Twenty a year of a bracket that rides on the round post of a swinging elbow. The post is 76 mm in diameter and vertical; its axis is the origin, and the lifting arm leaves it toward +x. Keep clear of that side beyond 80 mm.

The bracket carries two things on its upper face. One is a brake caliper, with a 62 mm wide foot that runs from x = -86 to -158 mm and two M8 screws at x = -140, y = ±20 mm. It drags with up to 1 kN. The other is a stop post at x = 0, y = -160 mm, 40 mm in diameter, with a 30 mm spigot 18 mm long. At the end of the elbow's travel a rubber buffer strikes that post 104 mm above the bracket, and takes 100 J in 25 mm.

The buffer decides the thickness. 100 J in 25 mm is 4 kN on average, and at 104 mm height it twists the leg that carries the post with more than 400 N m. The leg is about 64 mm wide beside the post. A 10 mm plate would see more than 200 MPa of shear there, at the yield limit of S355 before any peak. At 20 mm it is about 66 MPa.

So it is one S355 plate, laser cut, with two legs: one toward -x under the caliper, one toward -y under the post. A 36 mm hollow radius joins them. On the arm's side only a 52 mm radius stands round the post.

The holes for the 76 mm post and the 30 mm spigot have 0.4 mm of play, and both joints are welded. The M8 holes are drilled and tapped after that, so that welding can't pull them out of place.

The model, in build123d:

```python
"""Elbow shelf."""

import math
from functools import cache
from build123d import *

ELBOW_LIMIT = 150
PLAY = 0.4  # round a spigot in a cut hole
ELBOW_DISC = 108
CALIPER_BOLTS = [(32, -20), (32, 20)]
CALIPER_WIDE = 62
STRIKER_D = 40
STRIKER_SPIGOT = 30
STRIKER_EAR = 32
FIN_T = 20
CUSHION_LONG = 50
POST_D = 76
ELBOW_SHELF_T = 20
SHELF_OUT = 162
SHELF_WIDE = 104


def polar(r, angle, about=(0, 0)):
    return about[0] + r * math.cos(math.radians(angle)), about[1] + r * math.sin(math.radians(angle))


def turned_by(point, angle):
    return polar(math.hypot(*point), heading((0, 0), point) + angle)


def heading(a, b):
    return math.degrees(math.atan2(b[1] - a[1], b[0] - a[0]))


def shifted(points, by):
    return [(x + by[0], y + by[1]) for x, y in points]


STRIKER_ASIDE = FIN_T / 2 + CUSHION_LONG + STRIKER_D / 2  # from the middle of the plate that holds a buffer on each face, to the stop post's axis as they touch
ELBOW_STOP = STRIKER_ASIDE / math.sin(math.radians(ELBOW_LIMIT))


def belt(*rounds):
    """The outline that runs anticlockwise round (x, y, radius): a negative radius is a hollow, 0 a corner."""
    ways = [heading(a, b) + math.degrees(math.asin((a[2] - b[2]) / math.dist(a[:2], b[:2]))) for a, b in zip(rounds, rounds[1:] + rounds[:1])]
    with BuildSketch() as sketch:
        with BuildLine():
            for k, (x, y, r) in enumerate(rounds):
                come, go, after = ways[k - 1], ways[k], rounds[(k + 1) % len(rounds)]
                if r:
                    turn = (go - come) % 360 if r > 0 else -((come - go) % 360)
                    ThreePointArc(*(polar(r, come + turn * f - 90, (x, y)) for f in (0, 0.5, 1)))
                Line(polar(r, go - 90, (x, y)), polar(after[2], go - 90, after))
        make_face()
    return sketch.sketch


def holes(d, spots):
    """Through holes, square to a flat piece."""
    with Locations(*spots):
        Hole(d / 2)


def caliper_holes(disc, angle):
    holes(8, [turned_by(p, angle) for p in shifted(CALIPER_BOLTS, (disc, 0))])  # tapped M8


@cache
def make_elbow_shelf():
    """One leg carries the caliper; the other carries the stop post"""
    end, side = -SHELF_OUT + 16, CALIPER_WIDE / 2 - 10
    with BuildPart() as shelf:
        extrude(belt((0, 0, SHELF_WIDE / 2), (end, side, 16), (end, -side, 16), (-84, -84, -36), (0, -ELBOW_STOP, STRIKER_EAR)), ELBOW_SHELF_T)
        holes(POST_D + PLAY, [(0, 0)])
        holes(STRIKER_SPIGOT + PLAY, [(0, -ELBOW_STOP)])
        caliper_holes(ELBOW_DISC, 180)
    return shelf.part


result = make_elbow_shelf()
```
